Design the folding blade for the drone's clockwise propellers, as seen from above. Two blades share a hub.

- Pivot: upright, 22 mm from the rotor's axis; a steel sleeve, 5.96 mm outside. Two plastic washers, 18 mm across, leave 6 mm of height between them.
- Hub: a block, 26 mm wide, whose flat face stands 12 mm inboard of the pivot. The blade must fold 98 degrees forward, the way it spins, and 85 degrees back.
- The next rotor's axis is 703 mm away; leave at least 100 mm between the two discs.

A pair must lift 111 N at 6,198 rpm for seconds, and 44 N at 3,900 rpm in steady flight. Blades meet dust, spray and the odd stalk, and crews replace them often, so they must be cheap. We build 18,000 of this hand a year, plus spares.

Frequent replacement and 18,000 a year call for a moulding, here in glass-filled nylon. The mould parts along the blade's edges, which are 0.8 mm blunt so that they fill and do not chip.

From pivot to tip it measures 270 mm, so the disc is 584 mm and clears its neighbour by 119 mm. Seen from above, the chord is 42 mm near the root and 13 mm at the tip, and the twist falls from 19 to 7 degrees because the tip moves faster.

The root is 20 mm wide and 6 mm thick, rounded to clear the hub's block by 2 mm in flight. Folded fully forward, the blade's leading edge passes the block's corner by only about 0.8 mm. The root's hole is reamed to 6 mm. With about 34 g at 127 mm radius, the pull is 1.8 kN: 21 MPa across the hole.

Lift bends the 20 by 5 mm section beside the root with about 9 N m at full speed. The pull balances this only once the mass centre has risen some 5 mm. The tip is moulded 6 mm high, and flexing must give the rest, so a spin test has to prove it.

The part in FreeCAD (millimetres):

```python
"""Blade CW."""

import math

import FreeCAD as App
import Part
from FreeCAD import Vector

ROOT_R = 10
ROOT_T = 6
PIVOT_D = 6
BLADE_LAND = 0.8  # blunt edges
BLADE_ROWS = [(6, 8, -8, 5, 0, 0), (16, 9.5, -10.5, 5, 1, 0), (32, 12, -21, 4.6, 13, 0), (52, 13, -29, 4.4, 19, 0.2), (85, 14, -27, 4.2, 18, 0.6),
              (125, 14, -24, 3.8, 15, 1.4), (165, 13, -21, 3.3, 12, 2.4), (205, 11, -17, 2.8, 10, 3.7), (240, 8, -14, 2.3, 9, 5), (270, 2, -11, 1.6, 7, 6)]  # station, leading and trailing edge, thickness, pitch angle, rise


def tan(angle):
    return math.tan(math.radians(angle))


AEROFOIL = [(0, 0), (0.08, 0.62), (0.3, 1), (0.6, 0.76), (0.85, 0.32), (1, 0)]  # share of the chord, share of the thickness


def blade_section(x, lead, trail, thick, angle, rise):
    def face_curve(side, share):
        spots = [(lead + (trail - lead) * c, side * (BLADE_LAND / 2 + share * (thick - BLADE_LAND) * t)) for c, t in AEROFOIL]
        curve = Part.BSplineCurve()
        curve.interpolate(Points=[Vector(x, y, rise + y * tan(angle) + h) for y, h in spots], Parameters=[0, 0.12, 0.33, 0.62, 0.86, 1])
        return curve

    camber = 0.5 + min(angle, 7) / 14
    top, bottom = face_curve(1, camber), face_curve(-1, 1 - camber)
    return Part.Wire([
        top.toShape(),
        Part.makeLine(top.EndPoint, bottom.EndPoint),
        bottom.toShape(),
        Part.makeLine(bottom.StartPoint, top.StartPoint),
    ])


def make_blade_ccw():
    blade = Part.makeLoft([blade_section(*row) for row in BLADE_ROWS], True, False, False, 8)

    z = -ROOT_T / 2
    slot = Part.Wire([
        Part.Arc(Vector(0, ROOT_R, z), Vector(-ROOT_R, 0, z), Vector(0, -ROOT_R, z)).toShape(),
        Part.makeLine(Vector(0, -ROOT_R, z), Vector(6, -ROOT_R, z)),
        Part.Arc(Vector(6, -ROOT_R, z), Vector(6 + ROOT_R, 0, z), Vector(6, ROOT_R, z)).toShape(),
        Part.makeLine(Vector(6, ROOT_R, z), Vector(0, ROOT_R, z)),
    ])
    root = Part.Face(slot).extrude(Vector(0, 0, ROOT_T))
    # a flat where the gate is trimmed
    root = root.cut(Part.makeBox(0.8, ROOT_R, ROOT_T, Vector(-ROOT_R - 0.4, -ROOT_R / 2, z)))

    pivot = Part.makeCylinder(PIVOT_D / 2, ROOT_T + 4, Vector(0, 0, ROOT_T / 2), Vector(0, 0, -1))
    return blade.fuse(root).cut(pivot)


other_hand = make_blade_ccw()

result = other_hand.mirror(Vector(0, 0, 0), Vector(0, 1, 0))
Part.show(result)
```
